Piston for a double-acting air cylinder of 14.29 mm bore, 1,500 a year.
- It moves 25.4 mm between end plugs 43.1 mm apart and needs at least 2 mm to spare at each end.
- Seals: two nitrile U-cups, 9.53 mm inside and 2.4 mm high, one for each direction.
- Sensing: a split magnet ring, 10.5 mm inside, 13.9 mm outside and 2 mm wide.
- Rod: 4.76 mm in diameter, with its shoulder 2 mm inside the piston's front face, the datum. From the shoulder a #6-32 stud reaches 6.5 mm further; its first 1.5 mm is a plain neck. The rod must run true to the bore.
- No air may leak past the rod joint.
- Thrust 160 N at 10 bar.

Running true to the bore matters most, so the outside, grooves, pilot and thread are all cut in one chucking. The material is 6061-T6: light, easily turned and non-magnetic, so it does not short the magnet's field.

Available length is 43.1 − 25.4 = 17.7 mm. At 12.7 mm long the piston keeps 2.5 mm spare at each end. In that length lie two U-cup grooves 2.8 mm wide and, between them, the magnet's groove 2.2 mm wide.

The outside is 14.15 mm, 0.07 mm a side clear of the bore, so the seals do the rubbing.

A 4.8 mm pilot, 2 mm deep, centres the rod, and the #6-32 thread behind it takes the stud. The hole is blind and leaves 1.7 mm of floor, so no air can pass through the joint.

The part in CadQuery (millimetres):

```python
"""Piston. The rod's side is z = 0; the magnet lies between two U-cup grooves."""

import cadquery as cq

INCH = 25.4
STROKE = 1 * INCH
EDGE = 0.4  # chamfer on corners
MOUTH = 0.3  # chamfer at the mouths of small holes
UNC_6_D, UNC_6_DRILL = 3.5, 2.7
BORE = 9 / 16 * INCH
TUBE_FROM, TUBE_TO = 49.5, 105
TUBE_L = TUBE_TO - TUBE_FROM
SPIGOT_L = 6.2
CUP_SECTION, CUP_GROOVE_W = 3 / 32 * INCH, 2.8  # on the piston
PISTON_D, PISTON_LAND = 14.15, 1.3
PISTON_GROOVE_D = BORE - 2 * CUP_SECTION
PISTON_PILOT_D, PISTON_PILOT_L, PISTON_THREAD_L, PISTON_DRILL_L = 4.8, 2, 7.7, 11
MAGNET_BORE = 10.5
MAGNET_GROOVE_W = 2.2
OVERTRAVEL = 2.5  # to spare at each end: the soft stops outside the cylinder give 0.4 at the rated speed and 1.7 unthrottled, and the rod's coupling has 0.2 of play
PISTON_L = TUBE_L - 2 * SPIGOT_L - STROKE - 2 * OVERTRAVEL


def groove(inner_d, outer_d, start, width):
    """A square groove or ring."""
    return cq.Workplane("XY", origin=(0, 0, start)).circle(outer_d / 2).circle(inner_d / 2).extrude(width)


piston = cq.Workplane("XY").circle(PISTON_D / 2).extrude(PISTON_L).edges("%CIRCLE").chamfer(EDGE)
for start in (PISTON_LAND, PISTON_L - PISTON_LAND - CUP_GROOVE_W):
    piston = piston.cut(groove(PISTON_GROOVE_D, BORE, start, CUP_GROOVE_W))
piston = piston.cut(groove(MAGNET_BORE, BORE, (PISTON_L - MAGNET_GROOVE_W) / 2, MAGNET_GROOVE_W))
piston = (
    piston.faces("<Z").workplane()
    .cboreHole(UNC_6_D, PISTON_PILOT_D, PISTON_PILOT_L, PISTON_PILOT_L + PISTON_THREAD_L)
    .faces("<Z").workplane()
    .hole(UNC_6_DRILL, PISTON_DRILL_L)
    .faces("<Z").edges(cq.selectors.RadiusNthSelector(0))
    .chamfer(MOUTH)
)

result = piston
```
